Between a robot leg's thigh and its steering head runs this beam, which pivots at a sprung knee. Measure from the leg's lift axis, x outward and z up. The knee pin is 10 mm thick, at (42, -8), in a fork with 20 mm free between its bush flanges. The fork's cheeks end 34 mm from the pin; its roof, z = 6 to 9, ends at x = 62. The beam swings up 18.6°, and the damper's spring then comes down to z = 9.7 as seen from the beam. The pin must turn with the beam. At the outer end the steering head's arm, 20 mm wide, offers a flat face at z = -3 from x = 160 to 187; from there a 5.2 mm radius leads up to a wall at x = 192. The wheel's centre, at (268.5, -83), brings 95 N upward and 70 N sideways. Eight a year, for indoor use.

The shape follows from what the beam has to miss. Its inner end is a 19.8 mm wide tongue that fits between the bush flanges. The tongue's top dips to z = -3 at x = 65, so that it passes under the fork's roof as the knee closes. Beyond a 35 mm radius from the pin the beam widens to 30 mm. Its top stays at z = 9, just under the spring.

I mill it from 6061. Sideways bending is the worst at the pin's hole: 70 N × 226 mm = 15.8 N m on 10 mm of height and 19.8 mm of width gives 24 MPa. So the middle can be hollowed from below, leaving a 4 mm roof and 3 mm walls. That open channel is weakest in twist: the side load passes 99 mm below its shear centre, and 70 N × 99 mm = 6.9 N m gives 28 MPa of shear in the roof, if the solid ends don't help. That is as bad as 48 MPa of tension, and 6061-T6 yields at 240 MPa, so it holds.

The outer end is a 12 mm thick lap on the arm. Two M5 screws clamp it, and two 4 mm pins across the beam keep the head from twisting. A set screw from below locks the knee pin, so it turns only in its bushes.

The part in CadQuery (millimetres):

```python
"""Shank. The sprung beam: its tongue swings in the thigh's fork, and its end laps the head's arm."""

import cadquery as cq
from math import acos, atan2, cos, degrees, hypot, radians, sin

LEAD = 0.3  # lead-in on the holes for the knee pin and the dowels
CLEAR = {2: 2.4, 2.5: 2.9, 3: 3.4, 4: 4.5, 5: 5.5}
COUNTERBORE = {2: 4.3, 2.5: 5, 3: 6, 4: 7.5, 5: 9}
DOWEL_D = 4


def polar(r, angle):
    return r * cos(radians(angle)), r * sin(radians(angle))


def below(z):
    """Looking up: x stays, y is turned round."""
    return cq.Workplane(cq.Plane((0, 0, z), (1, 0, 0), (0, 0, -1)))


THIGH_HALF, THIGH_ROOT_R, THIGH_TOP = 15, 19, 9
KNEE_AT, KNEE_R, THIGH_END_R, SEAM = (42, -8), 10, 34, 1
FORK_HALF = 11
BUSH_FLANGE = (18, 1)
TONGUE_HALF, TONGUE_WAIST, TONGUE_RAMP_X = FORK_HALF - BUSH_FLANGE[1] - 0.1, (68, -4), 75
SHANK_POCKET_X, SHANK_POCKET_HALF, SHANK_POCKET_TOP = (82, 155), 12, 5  # channel from below
LAP_X = (160, 190)
LAP_Z = -3
LAP_BOTTOM = -15
LAP_CHAMFER = 3.5
LAP_SCREWS, LAP_DOWELS = [(166.5, 0), (181.5, 0)], [(174, -6), (174, 6)]
KNEE_PIN_D = 10


def tangent_point(point, centre, r, side):
    """Where a line from a point touches a circle; side 1 is the left one as seen from the point."""
    dx, dy = point[0] - centre[0], point[1] - centre[1]
    x, y = polar(r, degrees(atan2(dy, dx) - side * acos(r / hypot(dx, dy))))
    return centre[0] + x, centre[1] + y


heel = (LAP_X[0], LAP_BOTTOM)
knee_bottom = tangent_point(heel, KNEE_AT, KNEE_R, 1)
knee_top = tangent_point(TONGUE_WAIST, KNEE_AT, KNEE_R, -1)

# side profile, rounded at the waist and chamfered at the end of the lap
shank = (
    cq.Workplane("XZ")
    .moveTo(*knee_bottom)
    .lineTo(*heel)
    .lineTo(LAP_X[0], LAP_Z)
    .lineTo(LAP_X[1], LAP_Z)
    .lineTo(LAP_X[1], THIGH_TOP)
    .lineTo(TONGUE_RAMP_X, THIGH_TOP)
    .lineTo(*TONGUE_WAIST)
    .lineTo(*knee_top)
    .threePointArc((KNEE_AT[0] - KNEE_R, KNEE_AT[1]), knee_bottom)
    .close()
    .extrude(THIGH_HALF, both=True)
)
shank = (
    shank.edges("|Y")
    .edges(cq.selectors.NearestToPointSelector((TONGUE_WAIST[0], 0, TONGUE_WAIST[1])))
    .fillet(6.5)
)
shank = (
    shank.edges("|Y")
    .edges(cq.selectors.NearestToPointSelector((LAP_X[1], 0, LAP_Z)))
    .chamfer(LAP_CHAMFER)
)

# tongue, thinned on both sides to swing in the fork
for offset in (TONGUE_HALF, -THIGH_HALF):
    shank = shank.cut(
        cq.Workplane("XZ", origin=(KNEE_AT[0], 0, KNEE_AT[1]))
        .workplane(offset=offset)
        .circle(THIGH_END_R + SEAM)
        .extrude(THIGH_HALF - TONGUE_HALF)
    )

# pocket
shank = shank.cut(
    cq.Workplane("XY", origin=(sum(SHANK_POCKET_X) / 2, 0, SHANK_POCKET_TOP))
    .rect(SHANK_POCKET_X[1] - SHANK_POCKET_X[0], 2 * SHANK_POCKET_HALF)
    .extrude(-2 * THIGH_ROOT_R)
    .edges("|Z")
    .fillet(6.5)
)

# knee pin, with a lead-in at its mouth
shank = (
    shank.copyWorkplane(cq.Workplane("XZ", origin=(0, -TONGUE_HALF, 0)))
    .pushPoints([KNEE_AT])
    .cskHole(KNEE_PIN_D, KNEE_PIN_D + 2 * LEAD, 90)
)

# blind reamed dowel holes, and the drilled run-out under them
shank = (
    shank.copyWorkplane(below(LAP_Z))
    .pushPoints(LAP_DOWELS)
    .cskHole(DOWEL_D, DOWEL_D + 2 * LEAD, 90, depth=6)
)
shank = (
    shank.copyWorkplane(below(LAP_Z))
    .pushPoints(LAP_DOWELS)
    .hole(DOWEL_D - 0.2, depth=6 + 0.6)
)

# set screw that holds the knee pin
shank = (
    shank.copyWorkplane(below(KNEE_AT[1] - KNEE_R))
    .pushPoints([(KNEE_AT[0], 0)])
    .hole(4, depth=KNEE_R - KNEE_PIN_D / 2 + 0.5)
)

# lap screws
shank = (
    shank.copyWorkplane(cq.Workplane("XY", origin=(0, 0, THIGH_TOP)))
    .pushPoints(LAP_SCREWS)
    .cboreHole(CLEAR[5], COUNTERBORE[5], 5.5)
)

result = shank
```
